In an induction heater the bearing hangs on a removable bar, which closes a U-shaped core through the bearing's bore. Design the length of the bar that carries the flux. Datum: midway between the poles, on their faces; x to the right, y to the rear.

- Poles: 70 × 70 mm, centres at x = ±143. Their front and rear edges are bevelled 4° over 3 mm.
- Peak flux 6.6 mWb at 50 Hz; keep it under 1.5 T.
- It must pass a 120 mm bore.
- An S355 end plate, 90 mm wide and 3 to 60 mm above the pole faces, joins it at x = 173 and leads to a hinge on the right.
- The bar swings in from the front. Loaded, its free end may droop about 1 mm (to be tested) and must still ride onto the left pole.
- Closed, it carries 1,470 N in the middle. Misused open, it passes 245 N m to the end plate.
- Quantity: 400 a year.

Alternating flux would heat solid steel, so the bar is a stack of 0.5 mm M400-50A strips. They stand on edge, as flux then enters from the poles along each strip. Sheared strips need no press tool, which suits 400 a year. They are welded across the ends only, where the seams link no flux.

The section is 90 × 60 mm. It carries 6.6 mWb / 5,400 mm² = 1.2 T, and its 108 mm diagonal passes the 120 mm bore. The length is 351 mm, from the left pole's outer edge to the end plate.

Strips on edge are stiff: with the load on all of them, 245,000 / (90 × 60² / 6) = 4.5 N/mm² even in misuse. But a round bore rests only on the bar's two top edges, and between the ends nothing joins the strips. At worst, each outer strip takes half the load. The seams hold it at both ends, so in misuse it bends with up to 3/8 × 122,500 = 45,900 N mm. That makes 45,900 / (0.5 × 60² / 6) = 153 N/mm², while M400-50A yields at about 300. Yet so thin a strip buckles first: with stiffnesses of 131,000 N mm² in sideways bending and 200,000 in torsion, it tips over alone at about π × √(131,000 × 200,000) / 351 = 1,450 N mm, and its neighbours back it on one side only. So after all welding, that of the end plate and hinge included, and before grinding, the stack must be vacuum-impregnated with heat-resistant epoxy, which bonds the strips into one bar. The end seams need a test.

The underside is ground, since any gap costs magnetising current. It overhangs the poles by 10 mm front and rear. Along the rear edge it rises at 4° over 8 mm, then at 15° over 4 mm. That makes 1.6 mm, enough to catch a pole with 1 mm of droop. From front to rear, the flat part still covers the pole's flat face.

The part in build123d (millimetres):

```python
"""Yoke pack. Strips on edge, welded across both ends, where the seams link no flux, and bonded with epoxy; ground underneath. Origin: midway between the poles, on their faces."""

import math
from build123d import *

POLE = 70
POLE_X = 143
CORE_L = 2 * POLE_X + POLE
LEAD_ANGLE = 4
YOKE_L, YOKE_W, YOKE_H = CORE_L, 90, 60
END_PLATE_T = 5
PACK_END = YOKE_L / 2 - END_PLATE_T
RAMP_W, RAMP_NOSE_W, RAMP_NOSE_ANGLE = 8, 4, 15  # along the rear edge; it lifts the loaded yoke, which droops 1, onto the left pole
RAMP_H = RAMP_W * math.tan(math.radians(LEAD_ANGLE))
RAMP_NOSE_H = RAMP_H + RAMP_NOSE_W * math.tan(math.radians(RAMP_NOSE_ANGLE))

side, knee = YOKE_W / 2, YOKE_W / 2 - RAMP_NOSE_W
with BuildPart() as pack:
    with BuildSketch(Plane.YZ.offset(-YOKE_L / 2)):
        Polygon((-side, 0), (knee - RAMP_W, 0), (knee, RAMP_H), (side, RAMP_NOSE_H), (side, YOKE_H), (-side, YOKE_H), align=None)
    extrude(amount=YOKE_L / 2 + PACK_END)

result = pack.part
```
